Design the hollow shaft that carries a small servo motor's rotor and drives a reducer. Three per robot arm, 1,200 a year. z = 0 is the flange seat of the size 20 reducer, at J4; minus is toward the tail. At J5 and J6, whose reducers are size 17, the shaft and all the neighbours below lie 3 mm further toward the tail from that seat.

- Reducer input: Ø34 outside, end face at z = −32.5, six M3 threads 6 mm deep on Ø27.5. Screws can only come from the tail.
- Magnet ring: bore 37, z = −47 to −30, bonded.
- Ball bearing: 20 × 32 × 7, z = −58 to −51.
- Brake disc: hub bore 20.1 with two flats 18.9 apart, z = −73.5 to −67. It must slide 1 mm.
- Code ring: bore 18.42, z = −80 to −75; its position sets a 1 mm gap.
- A Ø15 cable tube runs through the middle and must not touch.

3,000 rpm, 0.65 N m lasting, 0.6 N m from the brake. The housing is closed and dry.

Five pieces must run true on one axis at 3,000 rpm, and the bearing needs a hard-wearing seat, so this is a turned C45 shaft with milled flats.

The diameters step down toward the tail, so bearing, brake disc, code ring and magnet ring slide on from there. All but the brake disc stop on a shoulder; the magnet ring's is a Ø40 collar. The bearing's seat is Ø20.01, a light press fit. The code ring's seat is Ø18.4 and ends at z = −75, which sets the gap.

A Ø34 cup, 6 mm deep, centres the shaft on the reducer. Behind it a 5 mm web takes the six screws, whose heads sink into 6 mm pockets. The bearing's shoulder is only Ø21.2, so that it clears these pockets.

The bore is 16 mm, 0.5 mm clear of the tube all round. At the flats, 18.8 mm apart, 1.4 mm of wall remains; the brake's 0.6 N m stresses it to about 1 MPa.

CAD program (CadQuery, mm):

```python
"""Rotor shaft 20."""

import math
import cadquery as cq

CLEAR = {2: 2.4, 3: 3.4, 4: 4.5, 5: 5.5, 6: 6.6, 8: 9}
LEAD_IN = 0.5
BOND = 0.05
PRESS = 0.01
INPUT_END = 7
HUB_WEB = 5
HOUSING_END = 9
BUSH_LENGTH = 2.5
DISC_HUB, DISC_FLOAT = 7, 1  # the brake's disc slides on its flats
ENCODER_RING, ENCODER_GAP, READER = 5, 1, 3  # the reader scans each ring all round, and bears 0.4 more or less of gap
TUBE_BEARING = 4
CAP_BEARING = BUSH_LENGTH + 1.5
CAP_LEDGE = CAP_BEARING + TUBE_BEARING + ENCODER_RING + ENCODER_GAP
CAP_HEIGHT = CAP_LEDGE + READER + ENCODER_GAP + ENCODER_RING + 1
MOTORS = {  # each is wound to give its lasting torque up to its rpm, where its back EMF is 136 V or less of the 200; kt in N m an ampere
    115: dict(od=115, stack=25, ends=6.5, gap=87, bore=72, rim=2.8, slots=24, poles=28, torque=4.3, rpm=3000, kt=0.75, core=1.6, grams=(549, 370, 367)),
    100: dict(od=100, stack=20, ends=6, gap=75, bore=62, rim=2.5, slots=24, poles=28, torque=3.2, rpm=3000, kt=0.75, core=1.6, grams=(380, 250, 226)),
    85: dict(od=85, stack=13, ends=5.5, gap=63, bore=51, rim=2.2, slots=18, poles=20, torque=1.4, rpm=4000, kt=0.55, core=1.6, grams=(164, 168, 120)),
    60: dict(od=60, stack=13, ends=4.5, gap=45, bore=37, rim=1.8, slots=18, poles=20, torque=0.65, rpm=3000, kt=0.75, core=1.25, grams=(88, 46, 52)),
}
TAILS = {  # all that follows the rotor shaft's tail: bearing and flats; the cable tube with its bearing; brake; encoders; the bracket's screws and their threads' depth
    35: dict(d=35, race=47, bearing="6807", flats=33, end=32.5, bore=29, tube=25, tube_bore=23, tube_race=32, tube_bearing="6705",
             brake=92, thick=19, pcd=82, m=4, screw=45, sunk=5, torque=3.5, grams=480, ring=50, reader=75, bracket=20.5, stud=5.25),
    25: dict(d=25, race=37, bearing="6805", flats=23.4, end=23, bore=21, tube=20, tube_bore=18, tube_race=27, tube_bearing="6704",
             brake=72, thick=14, pcd=64, m=3, screw=40, sunk=4, torque=1.5, grams=260, ring=40, reader=57, bracket=33, stud=5.75),
    20: dict(d=20, race=32, bearing="6804", flats=18.8, end=18.4, bore=16, tube=15, tube_bore=13, tube_race=21, tube_bearing="6702",
             brake=56, thick=14, pcd=49, m=3, screw=40, sunk=4, torque=0.6, grams=150, ring=32, reader=42, bracket=15.5, stud=5.75),
}


def drive(motor, tail, **reducer):
    """A reducer's sizes, with the levels of all that is stacked behind it."""
    m, t, depth = MOTORS[motor], TAILS[tail], reducer["depth"]
    stack_top = -depth - 2 - m["ends"]
    stack_foot = stack_top - m["stack"]
    floor = stack_foot - m["ends"] - 1.5
    end = floor - HOUSING_END
    brake_back = end - t["thick"]
    back = brake_back - CAP_HEIGHT
    return dict(reducer, motor=m, tail=t, input=-depth - INPUT_END, stack_top=stack_top, stack_foot=stack_foot,
                floor=floor, brake_back=brake_back, reader=back + CAP_LEDGE)


DRIVES = {
    40: drive(115, 35, ratio=160, rated=294, tilt=849, od=160, track=161, flange=14, holding=20, pcd=146, n=12, m=6, screw=35, body=132, barrel=137, depth=40, bore=46, shaft=55, in_d=64, in_pcd=55, in_m=4,
              out_z=30, out_d=112, out_pcd=88, out_n=12, out_m=6, out_screw=20, collar=68, collar_pcd=62, collar_m=3, hub=12, grams=(4200, 1350, 660)),
    32: drive(100, 35, ratio=160, rated=178, tilt=580, od=147, track=148, flange=11, holding=16, pcd=132, n=12, m=5, screw=30, body=115, barrel=120, depth=32.5, bore=36, shaft=44, in_d=54, in_pcd=45, in_m=4,
              out_z=25, out_d=97, out_pcd=72, out_n=12, out_m=5, out_screw=25, collar=56, collar_pcd=50, collar_m=3, hub=18, grams=(3060, 900, 400)),
    25: drive(85, 25, ratio=160, rated=87, tilt=258, od=115, track=116, flange=9, holding=16, pcd=102, n=12, m=4, screw=25, body=90, barrel=95, depth=27.5, bore=29, shaft=35, in_d=42, in_pcd=35.5, in_m=3,
              out_z=21, out_d=76, out_pcd=57, out_n=12, out_m=4, out_screw=16, collar=45, collar_pcd=41, collar_m=2, hub=10, grams=(1428, 420, 200)),
    20: drive(60, 20, ratio=100, rated=40, tilt=187, od=95, track=95, flange=7, holding=12, pcd=84, n=12, m=3, screw=20, body=74, barrel=78, depth=25.5, bore=21, shaft=26, in_d=34, in_pcd=27.5, in_m=3,
              out_z=19, out_d=62, out_pcd=46, out_n=8, out_m=4, out_screw=16, collar=35, collar_pcd=31, collar_m=2, hub=10, grams=(938, 276, 120)),
    17: drive(60, 20, ratio=100, rated=24, tilt=124, od=84, track=85, flange=7, holding=12, pcd=74, n=12, m=3, screw=20, body=64, barrel=68, depth=28.5, bore=19, shaft=24, in_d=34, in_pcd=27.5, in_m=3,
              out_z=20, out_d=54, out_pcd=40, out_n=12, out_m=3, out_screw=10, collar=32, collar_pcd=28, collar_m=2, hub=5.5, grams=(680, 200, 120)),
}


def ring_of(pcd, count, start=0):
    """Points of a bolt circle."""
    return [(pcd / 2 * math.cos(a := math.radians(start + 360 * k / count)), pcd / 2 * math.sin(a)) for k in range(count)]


def turned(*steps):
    """A round body about z, through points (diameter, z) of its section."""
    return cq.Workplane("XZ").polyline([(d / 2, z) for d, z in steps]).close().revolve(360, (0, 0, 0), (0, 1, 0))


def rods(d, start, end, points):
    """Cylinders along z, for bores and bosses."""
    return cq.Workplane("XY").workplane(offset=min(start, end)).pushPoints(points).circle(d / 2).extrude(abs(end - start))


def shaft_outline(size):
    """The rotor shaft's outside, from its tail: seats of encoder ring, brake and bearing, and rotor."""
    d, c = DRIVES[size], 0.3
    tail_d, tail_end, bore = d["tail"]["d"], d["tail"]["end"], d["motor"]["bore"]
    floor, top, face = d["floor"], d["stack_top"] + 2, -d["depth"] - 1
    seat, hub, ring = bore - BOND, d["stack_foot"] - 2, d["reader"] + READER + ENCODER_GAP
    shoulder = min(tail_d + 3, d["in_pcd"] - shaft_pocket(d) - 0.3)
    return [(tail_end - 2 * c, ring), (tail_end, ring + c), (tail_end, ring + ENCODER_RING), (tail_d - 2 * c, ring + ENCODER_RING),
            (tail_d + PRESS, ring + ENCODER_RING + c), (tail_d + PRESS, floor), (shoulder, floor),
            (shoulder, hub), (seat - 2 * c, hub), (seat, hub + c), (seat, top), (bore + 3, top), (bore + 3, face)]


def shaft_bore(size):
    """Its inside, from the cup that centres on the reducer's input."""
    d = DRIVES[size]
    in_d, face, bore = d["in_d"], -d["depth"] - 1, d["tail"]["bore"]
    return [(in_d + 2 * LEAD_IN, face), (in_d, face - LEAD_IN), (in_d, d["input"]), (bore, d["input"]), (bore, shaft_outline(size)[0][1])]


def shaft_pocket(d):
    return {3: 6, 4: 8}[d["in_m"]]


def flats_end(d):
    return d["brake_back"] + DISC_HUB + DISC_FLOAT


def make_rotor_shaft(size):
    d = DRIVES[size]
    flats = (  # two flats drive the brake's disc
        cq.Workplane("XY")
        .workplane(offset=flats_end(d))
        .rarray(1, d["tail"]["flats"] + 4, 1, 2)
        .rect(d["tail"]["d"], 4)
        .extrude(-20)
    )
    return (
        turned(*shaft_outline(size), *shaft_bore(size))
        .cut(rods(CLEAR[d["in_m"]], d["stack_foot"], d["input"] + 1, ring_of(d["in_pcd"], 6)))
        .cut(rods(shaft_pocket(d), d["stack_foot"] - 2, d["input"] - HUB_WEB, ring_of(d["in_pcd"], 6)))
        .cut(flats)
    )


result = make_rotor_shaft(20)
```
